The robot's base is open underneath, so that the fitters can reach the first motor. Close that opening against dust and splashes.

Looking up at the base, with the main axis as origin and x to the rear, the underside has a recess 3 mm deep. Its outline runs through (-69, 55), (79.1, 55), (93.1, 44) and (118, 44) mm, mirrored about x, with corners of 12.5 mm radius. The opening inside is 9 mm smaller all round. M3 threads stand in that ledge at (-45, ±50.5), (12, ±50.5), (68, ±50.5) and (113.5, ±22). A rubber gasket lies on the ledge, 0.8 mm thick when squeezed.

The base stands on a flat pedestal, and nothing may touch that pedestal except the base's own milled face. The closure carries no load. 300 a year.

The pedestal decides the thickness. Of the 3 mm recess the gasket takes 0.8. A 2 mm sheet then ends 0.2 mm inside the base's face, so the base stands on its own metal.

For the same reason the screws must be sunk. An M3 countersunk head needs 1.9 mm, which 2 mm of sheet just gives. Ten of them press the gasket, at most 57 mm apart. To squeeze this rubber from 1 mm to 0.8 takes some 6 N per mm of its length, under which a 30 mm wide strip of the sheet bows 0.12 mm over 57 mm. The brief's eight threads alone leave 101 mm across the front, where the strip would bow 1.2 mm and not seal, so the plate has two more holes at (-64.5, ±25). The base's designer is asked for two more M3 threads there, 7 mm deep in bosses like those of the first eight, and the gasket's designer for two more 3.4 mm holes.

The outline follows the recess with 0.3 mm of play all round, enough to drop in by hand. No edge is bent, since the ledge supports the rim and nothing loads the middle.

The sheet is 5052-H32, which stands damp well. It is cut by laser, then drilled, countersunk and tumbled to take off the burrs. No tooling is needed.

The model, in CadQuery:

```python
"""Bottom plate."""

import cadquery as cq

CLEAR = {3: 3.4, 4: 4.5, 5: 5.5, 8: 9}
HATCH = [(-60, 46), (76, 46), (90, 35), (109, 35)]
HATCH_LAP = 9
HATCH_PLATE = 2
HATCH_SCREWS = [(x, s * y) for x, y in ((-64.5, 25), (-45, 50.5), (12, 50.5), (68, 50.5), (113.5, 22)) for s in (1, -1)]


def both_sides(points):
    """An outline that is symmetric about its first axis, from its upper half."""
    return [*points, *((a, -b) for a, b in reversed(points))]


def countersink_d(m):
    return round(2.24 * m + 0.1, 1)


grow = HATCH_LAP - 0.3

plate = (
    cq.Workplane("XY")
    .polyline(both_sides(HATCH))
    .close()
    .offset2D(grow, "intersection")
    .extrude(HATCH_PLATE)
    .edges("|Z")
    .fillet(8 + grow / 2)
)

# Seats for ISO 10642 heads, flush with the underside
plate = (
    plate.faces("<Z")
    .workplane(origin=(0, 0, 0))
    .pushPoints(HATCH_SCREWS)
    .cskHole(CLEAR[3], countersink_d(3), 90)
)

result = plate
```
